Play between a carriage's rollers and their rods is taken out by shifting some rollers sideways, by at least 0.5 mm either way. Each such roller hangs below a 10 mm aluminium deck on an M5 screw that comes from underneath and reaches 8 mm into the deck; a hard 14 mm spacer lies between roller and deck. The part to design sits in the deck in a 9 mm bore with a 16 × 3 mm counterbore at the top, and takes that screw. It is set from above with a hand tool, must not stand above the deck, and has to stay put once the screw is tight. Production is 3,600 a year.

A bush with an off-centre thread does this with one part. The M5 thread lies 0.75 mm off the axis, so turning the bush shifts the roller by up to 0.75 mm either way. The body is 8.96 mm across, which leaves 1.2 mm of wall beside the thread at its thinnest. That wall and a full-strength thread call for steel; 303 stainless turns well and doesn't rust.

The bush is 9.7 mm long in a 10 mm deck. Because it ends 0.3 mm short, the roller's screw pulls the bush's head and the spacer together on the deck and locks the setting by friction. A longer bush would meet the spacer first and stay loose.

The head is 15.8 × 3 mm and lies flush. Three 3 mm spanner holes, 2 mm deep, sit at 0, 180 and 270 degrees; the gap in the pattern shows which way the thread is offset.

The model, in build123d:

```python
"""Eccentric bush. Shorter than the deck is thick, so that the roller's screw clamps the deck between its head and the spacer."""

import math
from build123d import *

DOWN = (Align.CENTER, Align.CENTER, Align.MAX)
MOUTH = 0.3
BUSH_HEAD_D, BUSH_HEAD_H = 16, 3
BUSH_D, BUSH_L, THROW = 9, 9.7, 0.75
BUSH_HEAD_PLAY, BUSH_PLAY = 0.2, 0.04
SPANNER_D, SPANNER_R, SPANNER_DEEP, SPANNER_ANGLES = 3, 5.4, 2, (0, 180, 270)


def facing(at, normal):
    return Plane(origin=at, z_dir=normal).location


def spanner_holes():
    return [(SPANNER_R * math.cos(math.radians(a)), SPANNER_R * math.sin(math.radians(a))) for a in SPANNER_ANGLES]


with BuildPart() as part:
    Cylinder((BUSH_HEAD_D - BUSH_HEAD_PLAY) / 2, BUSH_HEAD_H, align=DOWN)
    Cylinder((BUSH_D - BUSH_PLAY) / 2, BUSH_L, align=DOWN)
    ends = part.edges().filter_by(GeomType.CIRCLE).sort_by(Axis.Z)
    chamfer([ends[0], ends[-1]], MOUTH)
    with Locations(facing((0, THROW, -BUSH_L), (0, 0, -1))):
        CounterSinkHole(2.5, 2.5 + MOUTH, BUSH_L, 90)
    with Locations(*spanner_holes()):
        Hole(SPANNER_D / 2, SPANNER_DEEP)

result = part.part
```
